The rod that links a pump's two diaphragms is made in two halves, so that a one-piece sleeve can be trapped on it. This is the half with the male joint. Distances are from the pump's middle with the rod at mid-stroke, positive toward this half's diaphragm.
- Outer end at +54 mm, against a washer; an M6 stud holds the diaphragm's plates there.
- Runs in a 12.1 mm guide from +22.5 to +33 mm and a lip seal for a 12 mm shaft beyond it; stroke 11 mm each way.
- The sleeve's web is 8 mm long with a 10.3 mm bore. It needs 14 mm of free motion between two shoulders.
- The other half has its shoulder at −11 mm and a 10 mm socket, 4 mm deep. An M6 stud draws the halves together.
- Tension 4.8 kN at the end of each stroke; moist air.
- 4,000 a year; a spanner must hold it during assembly.

Web and free motion add up to 22 mm, so this half's shoulder stands at +11 mm, opposite the other at −11 mm. At full outward stroke it reaches +22 mm and still stays out of the guide, which always has its whole 10.5 mm on the 12 mm shaft.

From the shoulder a 9.97 mm neck runs on to −15 mm, the socket's floor. Its 0.03 mm of play centres the halves, and the stud only has to pull.

The neck round its M6 thread is the weakest section of the rod: 4,800 / (π/4 × (9.97² − 6²)) = 96 MPa. The stud carries 4,800 / 20.1 = 239 MPa, so it must be cold-worked stainless, class A2-70.

I turn the rod from stainless 303, which resists moist air and cuts cleanly to the finish the seal needs. A chamfer leads the end into the lip seal, and two flats 11 mm apart take a spanner.

The model, in CadQuery:

```python
"""Long rod."""

from math import radians, tan
import cadquery as cq

M6 = (6, 1, 5)
CENTRE_X = 60.5
STROKE = 22
ROD_D, ROD_NECK_D, ROD_FLATS, FLAT_L, ROD_DRILL, ROD_TAP = 12, 10, 11, 5, 13, 11
SOCKET_DEPTH, SOCKET_PLAY, JOINT_DRILL, JOINT_TAP = 4, 0.03, 16.5, 14.5
INNER_PLATE_T = 4.5
ROD_WASHER_T = 2
SPIGOT_X = CENTRE_X - INNER_PLATE_T
ROD_END = SPIGOT_X - ROD_WASHER_T
SLEEVE_WEB = 8
SLEEVE_TRAVEL = 8
SHOULDER_X = (SLEEVE_WEB + STROKE - SLEEVE_TRAVEL) / 2


def tapped(thread, drill_depth, tap_depth):
    major, core = thread[0] / 2, thread[2] / 2
    return (
        cq.Workplane("XZ")
        .polyline([
            (0, 1),
            (major, 1),
            (major, -tap_depth),
            (core, -tap_depth),
            (core, -drill_depth),
            (0, -drill_depth - core * tan(radians(20))),
        ])
        .close()
        .revolve(360, (0, 0), (0, 1))
    )


JOINT_X, ROD_NECK_R = SHOULDER_X + SOCKET_DEPTH, (ROD_NECK_D - SOCKET_PLAY) / 2
NECK_FILLET = 0.2

rod = (
    cq.Workplane("XZ")
    .moveTo(0, ROD_END)
    .lineTo(ROD_D / 2 - 0.5, ROD_END)
    .lineTo(ROD_D / 2, ROD_END - 1)
    .lineTo(ROD_D / 2, SHOULDER_X + 0.2)
    .lineTo(ROD_D / 2 - 0.2, SHOULDER_X)
    .lineTo(ROD_NECK_R + NECK_FILLET, SHOULDER_X)
    .tangentArcPoint((ROD_NECK_R, SHOULDER_X - NECK_FILLET), relative=False)
    .lineTo(ROD_NECK_R, 0.3 - JOINT_X)
    .lineTo(ROD_NECK_R - 0.3, -JOINT_X)
    .lineTo(0, -JOINT_X)
    .close()
    .revolve(360, (0, 0), (0, 1))
)

end_hole = tapped(M6, ROD_DRILL, ROD_TAP).translate((0, 0, ROD_END))
joint_hole = (
    tapped(M6, JOINT_DRILL, JOINT_TAP)
    .rotate((0, 0, 0), (1, 0, 0), 180)
    .translate((0, 0, -JOINT_X))
)

# for a 7/16 inch spanner
flats = (
    cq.Workplane("XY", origin=(0, 0, ROD_END - FLAT_L))
    .pushPoints([(0, side * (ROD_FLATS / 2 + 1)) for side in (-1, 1)])
    .rect(ROD_D, 2)
    .extrude(FLAT_L)
)

result = rod.cut(end_hole).cut(joint_hole).cut(flats)
```
